We need a soft, light covering for the four walls of a jewellery drawer, inside and out.

The bare drawer is 319 x 184 mm with 6 mm walls. Measured from the covered underside, the walls run from z = 0.5 to 41, and the floor board's upper face is at z = 3.5. A 1 mm floor pad goes in afterwards. The underside gets its own patch, cut to suit your edges.

The drawer slides in an opening 321 mm wide and 42.5 mm high, and its sides rub on felt pads. An M3 screw passes through the front wall at mid-width, z = 19, with its head in an 8 mm recess on the inside. The drawer's face is glued over the front.

Jewellery must not scratch or snag. Make 20,000 a year, for indoor use.

One strip can line the drawer, cover its rim and give it a sliding surface, so I use 0.5 mm velour, die-cut from the roll and wrapped round all four walls. The seam is at the middle of the rear.

Outside, it brings the drawer to 320 mm, which leaves 0.5 mm a side in the opening. It goes over the rim and 38 mm down inside, right to the floor board. The floor pad then covers its lower edge, and no second lining is needed.

Below, it turns in by 20 mm, with mitred corners that lie flat. The inner corners are clipped for the same reason.

The screw hole is 3.4 mm in the outer layer. In the inner layer it is 8 mm, so that the screw's head sits in its recess and doesn't clamp loose cloth.

The model, in FreeCAD:

```python
"""Tray band."""

import FreeCAD as App
import Part
from FreeCAD import Vector

WIDTH, DEPTH, HEIGHT = 335, 200, 133
SKIN = 0.5  # leatherette, velour and base felt
WALL = 6
PANEL = 3
TURN_IN = 20
FOLD = 2 * SKIN  # outer radius of a fold
SLIT = 0.2  # at mitres and the rear seam
RIM = WALL + 2 * SKIN  # a wrapped wall
BOTTOM_Z = 2 * SKIN
INSIDE = (WIDTH - 2 * RIM, DEPTH - 2 * RIM)
FACE_H = 45
FACE_Z = BOTTOM_Z + FACE_H / 2
DRAWER_PLAY = 0.5
TRAY_W, TRAY_D, TRAY_H = INSIDE[0] - 2 * DRAWER_PLAY, INSIDE[1] - 2 * DRAWER_PLAY, 41.5
TRAY_Z = BOTTOM_Z + PANEL + SKIN  # on the lining of the bay
KNOB_HOLE = 3.4
KNOB_SINK = 8


def quarter_arc(start, end, centre):
    """A quarter circle from start to end."""
    radius = (start - centre).Length
    out = (start - centre) + (end - centre)
    middle = centre + out * (radius / out.Length)
    return Part.Arc(start, middle, end).toShape()


def folded(length, high, inside):
    """A sheet along x, turned under at the foot, over the rim and down inside."""

    def at(y, z):
        return Vector(-length / 2, y, z)

    foot = at(FOLD, FOLD)
    outer = at(FOLD, high - FOLD)
    inner = at(RIM - FOLD, high - FOLD)
    # each point, with the centre of the arc that leads to it
    path = [
        (at(TURN_IN, 0), None),
        (at(FOLD, 0), None),
        (at(0, FOLD), foot),
        (at(0, high - FOLD), None),
        (at(FOLD, high), outer),
        (at(RIM - FOLD, high), None),
        (at(RIM, high - FOLD), inner),
        (at(RIM, high - inside), None),
        (at(RIM - SKIN, high - inside), None),
        (at(RIM - SKIN, high - FOLD), None),
        (at(RIM - FOLD, high - SKIN), inner),
        (at(FOLD, high - SKIN), None),
        (at(SKIN, high - FOLD), outer),
        (at(SKIN, FOLD), None),
        (at(FOLD, SKIN), foot),
        (at(TURN_IN, SKIN), None),
        (at(TURN_IN, 0), None),
    ]
    edges = []
    for (start, _), (end, centre) in zip(path, path[1:]):
        if centre is None:
            edges.append(Part.LineSegment(start, end).toShape())
        else:
            edges.append(quarter_arc(start, end, centre))
    return Part.Face(Part.Wire(edges)).extrude(Vector(length, 0, 0))


def band_panel(length, high, inside):
    """One wall's share of a band: x along the wall, y inward, with mitred flaps."""
    end = length / 2
    mitre = end - FOLD - SLIT / 2
    points = [
        (-end, -FOLD),
        (end, -FOLD),
        (end, FOLD),
        (mitre, FOLD),
        (mitre - TURN_IN, FOLD + TURN_IN),
        (TURN_IN - mitre, FOLD + TURN_IN),
        (-mitre, FOLD),
        (-end, FOLD),
        (-end, -FOLD),
    ]
    wire = Part.makePolygon([Vector(x, y, 0) for x, y in points])
    outline = Part.Face(wire).extrude(Vector(0, 0, high))
    panel = folded(length - 2 * FOLD, high, inside).common(outline)
    clip = 2 * FOLD + SLIT
    for x in (RIM - FOLD - end, end - RIM + FOLD):
        corner_clip = Part.makeBox(clip, 2 * FOLD, inside, Vector(x - clip / 2, RIM - FOLD, high - inside))
        panel = panel.cut(corner_clip)  # clipped inner corners
    return panel


def corner(length, high):
    """The upright fold round the corner at the left end of a wall."""
    upright = high - 2 * FOLD
    quarter = Part.makeBox(FOLD, FOLD, upright, Vector(-length / 2, 0, FOLD))
    centre = Vector(FOLD - length / 2, FOLD, FOLD)
    ring = Part.makeCylinder(FOLD, upright, centre).cut(Part.makeCylinder(FOLD - SKIN, upright, centre))
    return ring.common(quarter)


def band(width, depth, high, holes, inside=TURN_IN):
    """A strip wrapped round four walls, with the seam at the rear.
    A hole in the front is (y, d, z); y is 0 outside and RIM in the turn-in."""
    pieces = []
    for i, (length, across) in enumerate(2 * [(width, depth), (depth, width)]):
        for piece in (band_panel(length, high, inside), corner(length, high)):
            placed = piece.translated(Vector(0, -across / 2, 0))
            pieces.append(placed.rotated(Vector(0, 0, 0), Vector(0, 0, 1), 90 * i))
    strip = pieces[0].multiFuse(pieces[1:])
    strip = strip.cut(Part.makeBox(SLIT, depth, HEIGHT, Vector(-SLIT / 2, 0, 0)))
    for y, d, z in holes:
        start = Vector(0, y - depth / 2 - WALL / 2, z)
        strip = strip.cut(Part.makeCylinder(d / 2, WALL, start, Vector(0, 1, 0)))
    return strip


holes = [(y, d, FACE_Z - TRAY_Z) for y, d in ((0, KNOB_HOLE), (RIM, KNOB_SINK))]

result = band(TRAY_W, TRAY_D, TRAY_H, holes, inside=TRAY_H - SKIN - PANEL)
Part.show(result)
```
